Four of these join the sheet base of a bench machine to the aluminium floor of its vacuum chamber, one in each corner. Positions are x and y along the two outer faces, from the corner where they meet.

- The plate joins the upper edges of the base's 2 mm walls and lies flat against the floor above.
- The gap that it leaves between walls and floor may be 4 mm at most, to keep fingers out.
- The floor has an M6 thread at (56, 19). The pattern turns by 90° from corner to corner, and one part must fit all four.
- The screw, with a 10 mm head and a serrated washer that earths the base, is driven from below. A foot plate covers the corner out to 46 mm from both faces.
- Standing, the corners carry about 310 N between them. When the machine is lifted by its chamber, the base of 4.5 kg hangs from them.
- We need 400 a year.

Weight goes straight down through the plate into the walls' edges, so it only has to be flat and easy to weld. A laser-cut blank of 2 mm DC01 does that, and keeps the gap under the floor at 2 mm. It is powder coated with the base.

- The plate runs 66 mm along both walls, which gives length for the welds. Its inner corner is cut off at 45°, and its outer one has a radius of 3.
- The 7 mm hole sits at (56, 19). The screw's head then passes the foot plate below with 5 mm to spare, and a straight key reaches it. The 1 mm of play on the M6 screw takes up what the base warps in welding.
- If two corners carry the hanging base, each takes 22 N, 17 mm from the wall. That is 22 × 17 / (66 × 2² / 6) = 9 MPa.
- The same blank fits every corner when turned, so there are no left and right versions.

The part in build123d (millimetres):

```python
"""Corner plate."""

from build123d import *

UP = (0, 0, 1)
RIGHT = (1, 0, 0)
BACK = (0, 1, 0)
SKIRT_T = 2
CORNER_PLATE = 66
CORNER_LEG = 20
CORNER_SCREW = (56, 19)
ON_BASE = (Align.CENTER, Align.CENTER, Align.MIN)


def facing(at, way, x=None):
    """A place at a point, with its z along a way."""
    return Plane(at, x_dir=x or (BACK if abs(way[0]) > 0.9 else RIGHT), z_dir=way).location


def holes(points, way, d, depth):
    with Locations(*[facing(at, way) for at in points]):
        Cylinder(d / 2, depth, align=ON_BASE, mode=Mode.SUBTRACT)


def outline(plane, corners):
    """A sketch through corners (u, v), or (u, v, radius) where they are rounded."""
    with BuildSketch() as sketch:
        Polygon(*[c[:2] for c in corners], align=None)
        for c in corners:
            if len(c) > 2:
                fillet(sketch.vertices().sort_by_distance((c[0], c[1], 0))[0], c[2])
    return plane * sketch.sketch


def prism(plane, corners, length, mode=Mode.ADD):
    extrude(outline(plane, corners), length, dir=plane.z_dir, mode=mode)


with BuildPart() as part:
    prism(Plane.XY, [(0, 0, 3), (CORNER_PLATE, 0), (CORNER_PLATE, CORNER_LEG), (CORNER_LEG, CORNER_PLATE), (0, CORNER_PLATE)], SKIRT_T)
    holes([(*CORNER_SCREW, 0)], UP, 7, SKIRT_T)

result = part.part
```
